- Lifting propeller for a toy quadcopter, turning anticlockwise seen from above.
- Must give 0.27 N in hover and about 0.4 N at 6,500 rpm, from 4.2 mN m. Large and slow saves battery.
- Datum: rotor axis at floor level.
- Shaft: 1.96 across, ending at z 46.9, with a flat 0.7 from the axis over its top 4.5 mm.
- Body below: boss top z 36.6. Guard spokes reach z 38 at radius 30 and z 45 at radius 61; the guard's rim starts at radius 66.5.
- Aircraft height limit: z 60.
- Changed by hand, without tools, yet must not fly off.
- It will hit furniture and fingers.
- 200,000 a year.

Furniture and fingers call for a blade that gives way, so it is polypropylene, 0.8 mm thick. At 122 mm across it stays 5.5 mm inside the guard's rim and more than 4 mm above the spokes.

Slow air needs wide blades. The chord is 18 mm at radius 15 and narrows to 9 mm at radius 56, while the pitch eases from about 24° to 15°, since the tip moves faster. The lift at full speed is still to be measured.

The hub starts 0.5 mm above the boss. Its bore guides the shaft and grips only the last 1.4 mm, at 1.90 mm on 1.96. I estimate 30 N to push it on or off, which a hand can manage and 0.4 N of lift can't. A flat in the bore takes the torque. Above the shaft the hub is cored out, so it doesn't sink as it cools.

The part in FreeCAD (millimetres):

```python
"""Propeller CCW."""

import math
import FreeCAD as App
import Part
from FreeCAD import Vector

DRAFT = 0.7  # degrees, on the core above the shaft
SHAFT_D = 1.96
SHAFT_L = 32
SHAFT_Z = 14.9
FLAT_AT, FLAT_L = 0.7, 4.5  # the flat on the tip drives the propeller
HUB_Z, HUB_TOP = 37.1, 51.5
HUB_PROFILE = [(2.65, HUB_Z), (2.85, 49), (3.3, 50), (3.25, HUB_TOP)]
HUB_ROUND = 0.6
BLADE_ROOT = [(0, 2.7, 50.5, -2.7, 50.5), (4, 2.9, 50.9, -3.5, 49.7), (8, 3.2, 51, -5.7, 48.4), (12, 3.5, 51, -9.2, 46.1), (15.3, 3.7, 51, -12.8, 43.8)]
BLADE_SPAN = [BLADE_ROOT[-1], (29, 3.7, 50.9, -10.4, 45.3), (42.5, 3.4, 50.8, -8.1, 46.9), (56, 3, 50.7, -5.7, 48.4)]
BLADE_TIP = [BLADE_SPAN[-1], (58.5, 2.8, 50.7, -3.6, 49.2), (60.3, 2.2, 50.5, -1.9, 49.6), (61, 1.2, 50.3, -1.1, 49.8)]
BLADE_THICK, BLADE_EDGE, BLADE_CAMBER = 0.8, 0.76, 0.05
HUB_BORE, HUB_GRIP = 1.9, 1.4  # grips the end of the shaft: about 30 N push it on or pull it off, against 0.4 N of lift
HUB_CORE_D, HUB_CORE_TOP = 1.2, HUB_TOP - 1.6  # cores the hub out over the shaft's seat


def turned(profile):
    """A solid of revolution from its half section."""
    corners = [(0, profile[0][1]), *profile, (0, profile[-1][1])]
    points = [Vector(r, 0, z) for r, z in corners]
    section = Part.Face(Part.makePolygon(points + points[:1]))
    return section.revolve(Vector(0, 0, 0), Vector(0, 0, 1), 360)


def post(d, z0, z1):
    """A round boss or core pin, d across at z0, that widens by the draft toward z1."""
    wide = d + 2 * abs(z1 - z0) * math.tan(math.radians(DRAFT))
    low, high = (d, wide) if z0 < z1 else (wide, d)
    return Part.makeCone(low / 2, high / 2, abs(z1 - z0), Vector(0, 0, min(z0, z1)))


def blade_line(x, y1, z1, y0, z0):
    """Leading edge, crown and trailing edge of the blade's middle surface."""
    crown = BLADE_CAMBER * math.hypot(y1 - y0, z1 - z0) * (z1 > z0)
    return Vector(x, y1, z1), Vector(x, (y0 + y1) / 2, (z0 + z1) / 2 + crown), Vector(x, y0, z0)


def blade_section(*row):
    lead, crown, trail = blade_line(*row)
    upright = (lead - trail).Length / (lead.y - trail.y)
    edge, middle = Vector(0, 0, upright * BLADE_EDGE / 2), Vector(0, 0, upright * BLADE_THICK / 2)
    return Part.Wire([Part.Arc(lead + edge, crown + middle, trail + edge).toShape(),
                      Part.LineSegment(trail + edge, trail - edge).toShape(),
                      Part.Arc(trail - edge, crown - middle, lead - edge).toShape(),
                      Part.LineSegment(lead - edge, lead + edge).toShape()])


hub = turned(HUB_PROFILE)
rim = [e for e in hub.Edges if isinstance(e.Curve, Part.Circle) and abs(e.CenterOfMass.z - HUB_TOP) < 1e-4]
propeller = hub.makeFillet(HUB_ROUND, rim)
for rows in (BLADE_ROOT, BLADE_SPAN, BLADE_TIP):
    blade = Part.makeLoft([blade_section(*row) for row in rows], True, False, False, 8)
    propeller = propeller.fuse([blade, blade.rotated(Vector(0, 0, 0), Vector(0, 0, 1), 180)])
propeller = propeller.removeSplitter()

# the bore, with a flat for that of the shaft
guide, end = SHAFT_D / 2, SHAFT_Z + SHAFT_L
bore = turned([(guide + 0.35, HUB_Z), (guide + 0.06, HUB_Z + 0.4), (guide, end - HUB_GRIP - 0.4), (HUB_BORE / 2, end - HUB_GRIP - 0.3), (HUB_BORE / 2, end)])
start = end - FLAT_L + 0.2
corners = [(guide + 0.2, start), (FLAT_AT + 0.03, start + 0.6), (FLAT_AT, end), (guide + 0.2, end)]
points = [Vector(-SHAFT_D, y, z) for y, z in corners]
flat = Part.Face(Part.makePolygon(points + points[:1])).extrude(Vector(2 * SHAFT_D, 0, 0))
propeller = propeller.cut(bore.cut(flat))
propeller = propeller.cut(post(HUB_CORE_D, HUB_CORE_TOP, end - 0.1))

result = propeller
Part.show(result)
```
